Four rods hold the longer oil cylinder of a tool changer together, on a 53 mm square round its tube. Distances start at the outer face of the flange plate.

- Flange plate: 12 mm thick, M10 threads right through. Behind it are 3 mm of free space.
- Cylinder covers and tube: a stack 228 mm long, with 10.5 mm holes in the covers.
- At the far end: a 2.2 mm spring washer and an M10 nut, 8.4 high.
- Between the covers the rods pass a 60 mm tube that has switches strapped to it.
- Oil pressure on the 50 mm bore is 35 bar, with peaks near 70 bar.
- Coolant mist all round.
- The yearly need is 800 rods.

At the 70 bar peak the oil pushes the covers apart with at most 7 x 1,963 = 13,700 N, or 3,430 N a rod. An M10 thread has 58 mm² at its weakest, so the stress is 3,430 / 58 = 59 MPa. C45 leaves plenty for the tightening that keeps the stack closed.

The rod is turned, and stays 10 mm thick along its whole length. That leaves 2.5 mm between rod and tube for a switch band.

It is 261.5 mm long: 11.5 in the flange plate, 228 through the stack and 22 beyond it, of which washer and nut use 10.6.

The first thread, 15 mm, runs 3.5 mm past the plate, so it cannot jam on its run-out. The second, 25 mm, starts 3 mm inside the cover, so the nut can always pull tight. Both ends have 1 mm chamfers. Zinc plating protects the rod from coolant.

The model, in FreeCAD:

```python
"""Long tie rod. z starts at its end in the flange plate, 11.5 mm behind the plate's outer face, and runs toward the nut."""

import FreeCAD as App
import Part
from FreeCAD import Vector

LONG = 114  # stroke of the long cylinder
SHIM_T = 3
FLANGE_T = 12
ROD_COVER_T = 24
HEAD_COVER_T = 22
NECK = 5
TIE_D = 10
TIE_OUT = 22
COVER_SPIGOT = 10
PISTON_L = 38
ROD_COVER_Z = SHIM_T + FLANGE_T + ROD_COVER_T
TUBE_Z = ROD_COVER_Z + NECK
TIE_Z = SHIM_T + 0.5


def tube_length(stroke):
    return 2 * COVER_SPIGOT + PISTON_L + stroke


def head_z(stroke):
    return TUBE_Z + tube_length(stroke) + NECK


stroke = LONG
length = head_z(stroke) + HEAD_COVER_T + TIE_OUT - TIE_Z

# One diameter with a chamfer at each end
rod = Part.makeCylinder(TIE_D / 2, length, Vector(0, 0, 0))
ends = [e for e in rod.Edges if isinstance(e.Curve, Part.Circle)]

result = rod.makeChamfer(1, ends)
Part.show(result)
```
